- Closes a fuse box that hangs under a lander's deck, lid downward, in rain.
- Box: rim 140 × 190 mm; the datum is its centre, with Y along the long side.
- Four M4 threads in the rim at X = ±63.5, Y = ±88.5. There are no others.
- Seal: a 2 mm soft rubber cord runs round inside the screws and stands 0.4 mm above the rim. Take its push as 1 N per mm of length.
- A status lamp shines through at X = -33, Y = -40. Its clear lens has a 7.8 mm plug, 4 mm long, under a 12 mm flange.
- It comes off whenever a fuse is changed.
- One a year.

With screws only at the corners, the lid must stay flat between them, or the seal opens halfway along. So stiffness sets the thickness.

Along the 177 mm between screws, half the lid's width carries 1 N/mm. At 6.35 mm thick it bows 5 × 1 × 177⁴ / (384 × 70,000 × 1,494) = 0.12 mm, which leaves most of the 0.4 mm squeeze. A 3 mm sheet is over nine times less stiff and would give up most of that squeeze.

At that thickness it needs no ribs or folded edge. It is a flat 5052-H32 plate, laser-cut to the rim's outline with 2 mm corners.

The groove is in the box, so this face stays plain and the lid is easy to wipe and refit. The four 4.5 mm holes leave some play for refitting by hand. An 8 mm window takes the lens plug, whose flange covers the edge.

The model, in CadQuery:

```python
"""Power box lid."""

import cadquery as cq

PLATE = 6.35
CLEAR = {3: 3.2, 4: 4.5, 5: 5.5, 6: 6.6, 8: 9, 10: 11, 12: 12.5}
BOX = (140, 190, 46)
BOX_BOLTS = [(x, y) for x in (-63.5, 63.5) for y in (-88.5, 88.5)]
LID_T = PLATE
BOARD_AT = -10
BOARD_LAMP = (-23, -40)
LAMP_WINDOW_D = 8


def drilled_plate(size, t, holes, d):
    return (
        cq.Workplane("XY")
        .box(*size[:2], t, centered=(True, True, False))
        .edges("|Z")
        .fillet(2)
        .faces(">Z")
        .workplane(origin=(0, 0, t))
        .pushPoints(holes)
        .hole(d)
    )


lid = (
    drilled_plate(BOX, LID_T, BOX_BOLTS, CLEAR[4])
    .faces(">Z")
    .workplane(origin=(0, 0, LID_T))
    .pushPoints([(BOARD_AT + BOARD_LAMP[0], BOARD_LAMP[1])])
    .hole(LAMP_WINDOW_D)
)

result = lid
```
